This is the lower half of a toy quadcopter's motor mount and also its landing foot; 200,000 are needed yearly. Origin: the motor's axis on the joint plane, body toward -x, floor at z = -12.7 mm. The upper half has a 7.8 mm pod and a half tube of 6.6 mm outside, 5.2 inside. The can, 6 mm across, ends at z = -7.6; its brush cap must carry no load, and two 0.5 mm leads leave it for the body with a plug already fitted. At x = -11.5 a 2.8 mm spigot stands on a tower that ends at z = -1.2. The body's hollow boss there has a 5 mm radius, its underside at z = -5.9 and a 6.6 mm round mouth for the tube, with a 1.4 mm notch below it for the leads. A guard's strut, 4 mm wide, rests on z = 0 out to x = 26.7, with a 1.6 mm hole at x = 5.9, a pilot for a 1.2 mm countersunk screw at 22.3 and a 1.6 x 2.4 mm socket at 25.1. Knocks push the guard inward with 9 N at x = 25.8, z = 15.2. Landings give 5 N.

A knock on the guard decides the material and the leaf. It puts about 149 N mm into the leaf's root. The leaf is only 1.4 mm thick there, so a gusset 2 mm wide deepens it to 3.3 mm and brings the stress to about 35 MPa. Farther out, the strut bears on the root and pulls the leaf up at its screw with about 7.5 N. With a gusset that ended at x = 16, that would give about 55 MPa at x = 14, and injection-moulded PA6 yields at around 40 when moist, so a knock would bend the leaf for good. The gusset therefore runs out to x = 21, just short of the screw's head. At x = 14 leaf and gusset are then 2.1 mm deep, with a section modulus of 1.78 mm³, and 7.5 N x 8.3 mm = 62 N mm gives about 35 MPa; no other place in the leaf has more. This still needs a test. A ribbed peg, a tenon and a countersunk hole take the guard.

Crush ribs grip the can above a shoulder at z = -7.8, and the foot goes on to the floor, so landings miss the brush cap.

The leads run in a 1.4 mm channel, open at the top through keel and hub, so they are laid in with their plug on. It slits the motor's socket, so two horns in the upper half's tube keep that shut. The hub's 2.85 mm hole slips over the spigot.

The part in CadQuery (millimetres):

```python
"""Pod foot."""

import math
import cadquery as cq

SEAM = 12.7  # above the feet
DRAFT = 1
LEAN = math.tan(math.radians(DRAFT))
LEAD_IN = 0.3
ROOT_R = 0.3  # half the radius under the leaf's root
PLAY = 0.2  # between pieces that must pass each other
CRUSH = 0.05  # across a seat that grips, and the play in the hub's hole; ground core pins and inserts hold both to 0.02
MOTOR_R = 33.5  # centre to a rotor's axis
BOSS_R = 22  # centre to a shell screw
ARM_L = MOTOR_R - BOSS_R
FLOOR = -5.9
LOBE_R = 5
SPIGOT_D = 2.8
HEAD_D = 2.3
CLEAR_D = 1.4
ARM_WALL = 0.7
TUBE_D = 6.6
POD_D = 7.8
POD_TOP = 9.2
POD_CAP = 0.8
POD_BORE, POD_GRIP, POD_RIBS = 6.2, 5.9, 4  # crush ribs grip the 6 mm can
SEAT_D = 5  # shoulder under the can's rim, clear of its brush cap
WINDOW_W, WINDOW_BACK = 2.3, 2.7
LOWER_WINDOW_TOP = -3.6
LOWER_WINDOW_SILL = -11.1
FOOT_KNEE, FOOT_D, FOOT_EDGE = -8.5, 4.5, 0.9
HUB_D, HUB_H = 4.6, 1.2  # one on each half
TUBE_END = 2.3  # from the screw's axis
HORN_T, HORN_H = 0.8, 1.3  # two horns of the foot stand in the arm: they clock it, and keep the foot's slit socket shut
KEEL_W, KEEL_PLAY, CHANNEL_W = 2.9, 0.05, 1.4
LEAD_SLOT_REACH, LEAD_SLOT_BOTTOM = 4.5, -9.6
LEAF_ROOT, LEAF_TIP, LEAF_EDGE = 1.4, 1.1, 0.7  # thickness of the strut's lower leaf, and the radius under its tip
GUSSET_W, GUSSET_BOTTOM, GUSSET_REACH = 2, -3.3, 21  # under the leaf, from its root to just short of the screw's head: it takes a knock on the guard
GUARD_POST_IN = 57
GUARD_POST_OUT = 60.2
STRUT_W = 4
POST_DRAFT = 0.6
POST_EDGE = 0.4
PEG_R, PEG_H = 39.4, 2.3  # locates the strut's inner end
PEG_D = 1.7
PEG_FLATS = 1.4
POST_CORE = (1.6, 2.4)
TENON_H = 1.2
POST_CORE_R = (GUARD_POST_IN + GUARD_POST_OUT) / 2
GUARD_SCREW_R = 55.8
GUARD_SCREW_SEAT = -1.1
CAN_L = 16
MOTOR_FACE = POD_TOP - POD_CAP
SEAT_Z = MOTOR_FACE - CAN_L - PLAY


def turned(points, x=0):
    """A profile of (radius, z) points, revolved about the upright axis at x."""
    return cq.Workplane("XZ", origin=(x, 0, 0)).polyline(points).close().revolve(360, (0, 0, 0), (0, 1, 0))


def block(length, width, z0, z1, draft=DRAFT):
    """A drafted block, length x width at z0, that narrows toward z1."""
    return cq.Workplane("XY", origin=(0, 0, z0)).rect(length, width).extrude(z1 - z0, taper=draft)


def slot(length, width, z0, z1, draft=DRAFT, x=0):
    """The room of a drafted slot with sharp corners, length x width at z0, that widens toward z1."""
    spread = 2 * (z1 - z0) * math.tan(math.radians(draft))
    return (
        cq.Workplane("XY", origin=(x, 0, z0))
        .rect(length, width)
        .workplane(offset=z1 - z0)
        .rect(length + spread, width + spread)
        .loft(ruled=True)
    )


def socket_hole(d, z0, z1, lead=LEAD_IN, x=0):
    """The room of a straight hole from z0 to z1, with a lead-in at z0."""
    return turned([(0, z0), (d / 2 + lead / 2, z0), (d / 2, z0 + math.copysign(lead, z1 - z0)), (d / 2, z1), (0, z1)], x)


def ribbed_hole(d, grip_d, ribs, z0, z1, draft=DRAFT / 2):
    """The room of a bore whose flat crush ribs stand in to grip_d, with a lead-in at z0. The ribs yield; the wall round them is hardly strained."""
    end_r = d / 2 - abs(z1 - z0) * math.tan(math.radians(draft))
    inside = z0 + math.copysign(2 * LEAD_IN, z1 - z0)
    flats = cq.Workplane("XY", origin=(0, 0, z0)).polygon(ribs, grip_d / math.cos(math.pi / ribs)).extrude(z1 - z0)
    return (
        turned([(0, z0), (d / 2, z0), (end_r, z1), (0, z1)])
        .intersect(flats)
        .union(turned([(0, z0), (d / 2 + LEAD_IN / 6, z0), ((grip_d - LEAD_IN) / 2, inside), (0, inside)]))
    )


def rod(d, x0, x1):
    """A round bar along x, on the seam."""
    return cq.Workplane("YZ", origin=(x0, 0, 0)).circle(d / 2).extrude(x1 - x0)


def windows(z0, z1):
    """Four straight slots round a pod, from z0 to z1, that run out through its end."""
    return (
        cq.Workplane("XY", origin=(0, 0, z0))
        .polarArray(WINDOW_BACK + WINDOW_W / 2, 45, 360, 4)
        .rect(WINDOW_W, WINDOW_W)
        .extrude(z1 - z0)
    )


def arm_root():
    """The round tube of both halves, with their hubs on its inner end. About the motor's axis, with the body toward -x."""
    hub = cq.Workplane("XY", origin=(-ARM_L, 0, 0))
    return (
        rod(TUBE_D, TUBE_END - ARM_L, 0)
        .faces("<X").edges().chamfer(ARM_WALL)
        .union(
            hub.circle(HUB_D / 2).extrude(HUB_H, both=True)
            .union(hub.box(TUBE_END + ARM_WALL, HUB_D, 2 * HUB_H, centered=(False, True, True)))
        )
    )


def tube_hollow(end):
    return rod(TUBE_D - 2 * ARM_WALL, TUBE_END + 1.5 * ARM_WALL - ARM_L, end)


def leaf():
    """The lower leaf of the guard's strut."""
    end = GUARD_POST_OUT - MOTOR_R
    plan = (
        cq.Workplane("XY", origin=(end / 2, 0, 0))
        .rect(end, STRUT_W)
        .extrude(-LEAF_ROOT)
        .edges("|Z and >X").fillet(POST_EDGE)
    )
    return (
        cq.Workplane("XZ")
        .polyline([(0, 0), (0, -LEAF_ROOT), (end, -LEAF_TIP), (end, 0)]).close()
        .extrude(STRUT_W / 2, both=True)
        .edges("|Y and >X").edges("<Z").fillet(LEAF_EDGE)
        .intersect(plan)
    )


def foot_skin():
    knee_r = POD_D / 2 + FOOT_KNEE * math.tan(math.radians(POST_DRAFT))
    # keel, which carries the motor's leads to the body
    keel = (
        cq.Workplane("YZ")
        .polyline([
            (-KEEL_W / 2, FLOOR),
            (KEEL_W / 2, FLOOR),
            (KEEL_W / 2 - FLOOR * LEAN, 0),
            (-KEEL_W / 2 + FLOOR * LEAN, 0),
        ]).close()
        .extrude(LOBE_R / 2 - ARM_L)
        .cut(cq.Workplane("XY", origin=(-ARM_L, 0, 0)).circle(LOBE_R + KEEL_PLAY).extrude(FLOOR))
    )
    above = cq.Workplane("XY").box(4 * ARM_L, 2 * TUBE_D, TUBE_D, centered=(True, True, False))
    pod = (
        turned([(0, 0), (0, -SEAM), (FOOT_D / 2, -SEAM), (knee_r, FOOT_KNEE), (POD_D / 2, 0)])
        .faces("<Z").edges().fillet(FOOT_EDGE)
    )
    gusset = (
        cq.Workplane("XZ")
        .polyline([
            (0, 0),
            (0, GUSSET_BOTTOM),
            (POD_D / 2 + PEG_D, GUSSET_BOTTOM),
            (GUSSET_REACH, -LEAF_TIP),
            (GUSSET_REACH, 0),
        ]).close()
        .extrude(GUSSET_W / 2, both=True)
    )
    screw = turned(
        [
            (0, GUARD_SCREW_SEAT - LEAF_ROOT),
            (HEAD_D / 2, GUARD_SCREW_SEAT - LEAF_ROOT),
            (HEAD_D / 2, GUARD_SCREW_SEAT),
            (CLEAR_D / 2, GUARD_SCREW_SEAT + (HEAD_D - CLEAR_D) / 2),
            (CLEAR_D / 2, 0),
            (0, 0),
        ],
        GUARD_SCREW_R - MOTOR_R,
    )
    leaf_root = cq.selectors.BoxSelector((0, -STRUT_W / 2, -LEAF_ROOT), (POD_D / 2, STRUT_W / 2, -LEAF_TIP))
    return (
        keel.union(arm_root())
        .cut(above)
        .union(pod)
        .union(leaf())
        .edges(leaf_root).fillet(2 * ROOT_R)
        .union(gusset)
        .cut(windows(LOWER_WINDOW_TOP, -SEAM))
        .cut(screw)
    )


def ribbed_peg():
    flats = (
        cq.Workplane("XY")
        .rect(PEG_FLATS, PEG_FLATS)
        .extrude(PEG_H)
        .rotate((0, 0, 0), (0, 0, 1), 45)
    )
    return (
        cq.Workplane("XY")
        .circle(PEG_D / 2)
        .extrude(PEG_H)
        .faces(">Z").edges().chamfer(LEAD_IN)
        .intersect(flats)
    )


def horns():
    """They follow the inside of the arm's tube; the leads' channel parts them."""
    return rod(TUBE_D - 2 * ARM_WALL + CRUSH, -POD_D / 2 - HORN_T, -POD_D / 2 - PLAY / 2).intersect(
        cq.Workplane("XY").box(2 * ARM_L, TUBE_D, HORN_H, centered=(True, True, False))
    )


def tenon():
    return (
        block(POST_CORE[0] - PLAY, POST_CORE[1] - PLAY / 2, 0, TENON_H)
        .faces(">Z").edges().chamfer(LEAD_IN)
    )


def arch(plane, width, height):
    """A round-topped section that stands on its origin."""
    top = width / 2 - (height - width / 2) * LEAN
    return (
        cq.Workplane(plane)
        .moveTo(-top, height - top)
        .lineTo(-width / 2, 0)
        .lineTo(width / 2, 0)
        .lineTo(top, height - top)
        .threePointArc((0, height), (-top, height - top))
        .close()
    )


foot = foot_skin()
foot = foot.cut(ribbed_hole(POD_BORE, POD_GRIP, POD_RIBS, 0, SEAT_Z))  # the channel runs between two ribs
foot = foot.cut(
    turned([(0, ARM_WALL - SEAM), (FOOT_D / 2 - ARM_WALL * 0.7, ARM_WALL - SEAM), (SEAT_D / 2, SEAT_Z), (0, SEAT_Z)])
)
for angle in (-45, 45):  # round sills of the lower windows
    c, s = math.cos(math.radians(angle)), math.sin(math.radians(angle))
    hanging = cq.Plane(origin=(0, 0, SEAT_Z), xDir=(s, -c, 0), normal=(c, s, 0))
    foot = foot.cut(arch(hanging, WINDOW_W, SEAT_Z - LOWER_WINDOW_SILL).extrude(WINDOW_BACK, both=True))
foot = foot.cut(tube_hollow(-POD_D / 2 - HORN_T))
foot = foot.union(horns())
foot = foot.cut(socket_hole(SPIGOT_D + CRUSH, -HUB_H, 0, x=-ARM_L))
# Channel for the leads. It runs on through the hub, so that they are laid in from above with their plug on
foot = foot.cut(slot(2 * ARM_L, CHANNEL_W, FLOOR + ARM_WALL, HORN_H, DRAFT / 2, x=-ARM_L))
foot = foot.cut(
    slot(LEAD_SLOT_REACH, CHANNEL_W - LEAD_IN / 2, LEAD_SLOT_BOTTOM, FLOOR + ARM_WALL, x=-LEAD_SLOT_REACH / 2)
)
foot = foot.union(ribbed_peg().translate((PEG_R - MOTOR_R, 0, 0)))
foot = foot.union(tenon().translate((POST_CORE_R - MOTOR_R, 0, 0)))

result = foot
```
